Turned by a folding handle, this piece walks a carriage along a slotted rack, one 8 mm pitch per half turn. Take the carriage's top face as zero: a 14 mm bore, its edges chamfered 0.3 mm, goes down 13 mm through it, and the 6 mm thick rack crosses with its middle at -6.5 mm, its tooth tips 0.6 mm beyond the bore's axis and its slots 4.7 mm wide and 7.3 mm deep. The handle's fork has a 10.5 mm gap and eyes of 4.5 mm outer radius, and swings on a 5 mm pin at +20 mm, square to the line of the drive; the pin must turn freely here, and nothing may rise above +30 mm. A strong hand puts in 12 N·m. It lives oiled, is washed and steamed at 134 °C, must shed no loose pieces, and is made 1,500 times a year.

Pressed-in drive pins could work loose, so everything is cut from one 420 stainless bar: turned, milled, hardened, with the journals ground.

Two 4.5 mm pins stand 8 mm apart, with 0.2 mm of play in a slot. The 3.5 mm between them lets a 3 mm cutter through to rough the window; it leaves 1.5 mm corners at the roots, so a 1 mm cutter finishes them. At 12 N·m one pin carries 3,000 N in mid-stroke and bends to about 550 MPa, which needs hardened steel; 0.6 mm root fillets ease the ends.

The window between the journals is 7.4 mm high, so the 6 mm rack clears those fillets. It leaves two journals 2.8 mm long. At 13.9 mm diameter they have 0.1 mm of play, and they support the pins at both ends.

An 18 mm flange stops the piece dropping through the bore. The fillet beneath it is 0.2 mm, to stay inside the bore's 0.3 mm chamfer: with the journal hard against the bore's wall, a 0.5 mm fillet would hold the flange 0.2 mm off the carriage. Its dome ends at 11 mm, below the fork's eyes, which reach down to 15.5 mm. The post is 10 mm thick and 26 mm high, with a 5.2 mm cross hole in which the hinge pin stays free.

CAD program (CadQuery, mm):

```python
"""Pinion body. Post, flange, both journals and the two drive pins in one; z = 0 is the flange's underside."""

import cadquery as cq

PITCH = 8
RACK_T = 6
ARM_T = 13
BORE_D = 14
JOURNAL_D = BORE_D - 0.1
JOURNAL_ROOT_R = 0.2  # stays inside the bore's 0.3 mm chamfer, so the flange sits flat
FLANGE_D = 18
FLANGE_RIM = 2
FLANGE_H = 11
FLANGE_TOP_D = 11.5
FLANGE_R = 20
POST_D = 10
POST_H = 26
HINGE_H = 20
BREAK = 0.3
PIN_D = 4.5
PIN_XS = (-PITCH / 2, PITCH / 2)
PIN_ROOT_R = 0.6
PIN_GAP = RACK_T + 1.4  # the teeth pass clear of the pins' root fillets
HINGE_D = 5  # cold-drawn wire, snug in the reamed eyes
POST_HOLE_D = HINGE_D + 0.2  # stays free when peening swells the pin

body = (
    cq.Workplane("XZ")
    .moveTo(0, POST_H)
    .lineTo(0, -ARM_T)
    .lineTo(JOURNAL_D / 2 - BREAK, -ARM_T)
    .lineTo(JOURNAL_D / 2, -ARM_T + BREAK)
    .lineTo(JOURNAL_D / 2, -JOURNAL_ROOT_R)
    .tangentArcPoint((JOURNAL_ROOT_R, JOURNAL_ROOT_R))
    .lineTo(FLANGE_D / 2, 0)
    .lineTo(FLANGE_D / 2, FLANGE_RIM)
    .radiusArc((FLANGE_TOP_D / 2, FLANGE_H), -FLANGE_R)
    .lineTo(POST_D / 2, FLANGE_H)
    .lineTo(POST_D / 2, POST_H - BREAK)
    .lineTo(POST_D / 2 - BREAK, POST_H)
    .close()
    .revolve(360, (0, 0), (0, 1))
)

# leaves the two pins between the journals
window = (
    cq.Workplane("XY", origin=(0, 0, -ARM_T / 2))
    .box(FLANGE_D, FLANGE_D, PIN_GAP)
    .faces(">Z")
    .workplane()
    .pushPoints([(x, 0) for x in PIN_XS])
    .hole(PIN_D)
    .edges("%CIRCLE")
    .fillet(PIN_ROOT_R)
)

post_hole = (
    cq.Workplane("XZ", origin=(0, 0, HINGE_H))
    .circle(POST_HOLE_D / 2)
    .extrude(POST_D, both=True)
)

result = body.cut(window).cut(post_hole)
```
